This piece closes the front of a heated bench cabinet around its chamber's mouth and carries two doors. Heights are from the bench, widths from the centre line. It fits between side panels at ±384 mm, from 25 to 905 mm high. The mouth is 643 x 700 mm with 20 mm corners, centred 495 mm high, and its rubber ring needs an edge 2 mm outside that. The outer door's magnetic seal lands on an 11 mm band, centred at ±371 mm and 387 mm above and below the mouth's centre. That door weighs about 15 kg and pulls 85 N at each hinge; its M5 screws enter from the left side, 15 mm behind the front, at 112, 152, 810 and 850 mm. A glass door's M5 screws enter from the front at -348 mm, at 270, 310, 680 and 720 mm. Chamber mounts screw on at ±343 mm, at 184 and 806 mm. Tapping screws also join the frame to each side panel, 15 mm behind the front and 482 mm high, to the deck under the chamber, at ±300 mm and 88 mm high, and to the top cover, at ±105 and ±310 mm and 896 mm high. The glass door's latch keeper screws on at 348 mm, at 449 and 469 mm. Below the mouth come a door switch for a 10 mm hole at 300 mm, 68 mm high, an M4 earth stud at 250 mm, 68 mm high, an M10 sample port at -10 mm, 50 mm high, with its plate's screws at -52 and 12 mm, and a 5.5 mm hole plug at 309 mm, 44 mm high. 3,000 a year.

The magnetic seal needs a flat steel face, so the frame is one sheet of 1.5 mm galvanised steel, laser-cut, folded and powder-coated. An earth point stays bare.

The opening is 647 x 704 mm with 22 mm corners, which gives the ring its 2 mm all round. The seal's band starts at 365 mm and the opening ends at 323.5 mm. Mount screws and glass hinges fit in the 42 mm between them, so no screw head lies under the seal.

The outer door pulls sideways on its screws. Two flanges, 35 mm deep, fold back along the side panels, and the left one takes them. Sheet this thin holds no useful M5 thread, so the hinge holes are 6.4 mm for clinch nuts, in the flanges and at the glass hinges. The flanges stop short of the plate's top and bottom, at 875 and 47 mm. The hinge holes are repeated in the right flange.

The part in build123d (millimetres):

```python
"""Front frame."""

from build123d import *

W = 770
H = 905
FOOT_H = 25
T = 1
FRAME_T = 1.5
IN = W / 2 - T
PILOT, CLEAR, CLINCH, PLUG = 3.2, 4.5, 6.4, 5.5   # holes for 4.2 tapping screws, M5 clinch nuts and plugs
FRAME_SCREW = (15, 482)
DECK_SCREWS = [(-300, 88), (300, 88)]
RAIL_SCREWS = [(x, 896) for x in (-310, -105, 105, 310)]   # into the top cover's front flange
SAMPLE_PORT = (-10, 50)
PLATE_SCREWS = [(-52, 50), (12, 50)]
FRONT_PLUG = (309, 44)
DOOR_SWITCH = (300, 68)
HINGE_Z, HINGE_PITCH, HINGE_HOLE_Y = (132, 830), 40, 17.5
PIVOT = (-397, -2.5)
HINGE_HOLES = [(PIVOT[1] + HINGE_HOLE_Y, z + s * HINGE_PITCH / 2) for z in HINGE_Z for s in (-1, 1)]
CH_W = 643
CH_H = 700
CH_R = 20
CH_Z = 495
MOUNT_X = 343
MOUNT_Z = {"front": (184, 806), "rear": (230, CH_Z, 760)}
MOUNTS = {end: [(s * MOUNT_X, z) for s in (-1, 1) for z in zs] for end, zs in MOUNT_Z.items()}
GLASS_PIVOT = (-348, -25)
GLASS_HINGE_Z = (290, 700)
CLEVIS_SCREWS = [(GLASS_PIVOT[0], z + s * HINGE_PITCH / 2) for z in GLASS_HINGE_Z for s in (-1, 1)]
KEEPER_X = 348
KEEPER_SCREWS = (-26, -46)
FRAME_EARTH = (250, 68)
CUT = Mode.SUBTRACT


def front(y):
    return Plane.XZ.offset(-y)


def side(x):
    return Plane.YZ.offset(x)


def level(z):
    return Plane.XY.offset(z)


def span(a, b, z0, z1):
    return [(a, z0), (b, z0), (b, z1), (a, z1)]


def prism(plane, points, depth, r=0, mode=Mode.ADD):
    """A polygon with rounded corners, extruded from the plane."""
    with BuildSketch(plane) as sketch:
        Polygon(*points, align=None)
        if r:
            fillet(sketch.vertices(), r)
    extrude(sketch.sketch, depth, dir=plane.z_dir, mode=mode)


def slab(plane, w, h, depth, r=0, at=((0, 0),), taper=0, mode=Mode.ADD):
    """Rectangles, extruded from the plane."""
    with BuildSketch(plane) as sketch, Locations(*at):
        RectangleRounded(w, h, r) if r else Rectangle(w, h)
    extrude(sketch.sketch, depth, taper=taper, mode=mode)


def rods(plane, d, depth, at=((0, 0),), taper=0, mode=Mode.ADD):
    """Circles, extruded from the plane."""
    with BuildSketch(plane) as sketch, Locations(*at):
        Circle(d / 2)
    extrude(sketch.sketch, depth, taper=taper, mode=mode)


def holes(plane, d, at=((0, 0),), reach=4):
    rods(plane.offset(-reach), d, 2 * reach, at, mode=CUT)


def bent(plane, line, width, t=T, r=None):
    """Sheet folded along its middle line, with an inside radius of one thickness unless r is given."""
    line = [Vector(p) for p in line]
    normals = [Vector(0, 0, 1).cross(b - a).normalized() for a, b in zip(line, line[1:])]
    corners = list(zip(line, normals[:1] + normals, normals + normals[-1:]))
    left, right = ([p + (a + b) * way * t / 2 / (1 + a.dot(b)) for p, a, b in corners] for way in (1, -1))
    with BuildSketch(plane) as section:
        Polygon(*left, *right[::-1], align=None)
        for (_, a, b), *pair in list(zip(corners, left, right))[1:-1]:
            for corner, radius in zip(pair if a.cross(b).Z > 0 else pair[::-1], (r or t, (r or t) + t)):
                fillet(section.vertices().sort_by_distance(corner)[0], radius)
    extrude(section.sketch, width, dir=plane.z_dir)


x, y = IN - FRAME_T / 2, FRAME_T / 2
with BuildPart() as frame:
    bent(level(FOOT_H + 22), [(-x, 35), (-x, y), (x, y), (x, 35)], H - FOOT_H - 52, FRAME_T)
    prism(front(FRAME_T), span(2 * FRAME_T - IN, IN - 2 * FRAME_T, FOOT_H, H), FRAME_T)
    slab(front(FRAME_T), CH_W + 4, CH_H + 4, FRAME_T, CH_R + 2, [(0, CH_Z)], mode=CUT)
    holes(front(0), 4, [FRAME_EARTH])
    holes(front(0), CLEAR, MOUNTS["front"] + DECK_SCREWS + RAIL_SCREWS)
    holes(front(0), CLINCH, CLEVIS_SCREWS)
    holes(front(0), PILOT, [*PLATE_SCREWS, *((KEEPER_X, CH_Z + z) for z in KEEPER_SCREWS)])
    holes(front(0), 10, [DOOR_SWITCH])
    holes(front(0), 10.5, [SAMPLE_PORT])
    holes(front(0), PLUG, [FRONT_PLUG])
    for way in (-1, 1):
        holes(side(way * x), CLINCH, HINGE_HOLES)
        holes(side(way * x), PILOT, [FRAME_SCREW])

result = frame.part
```
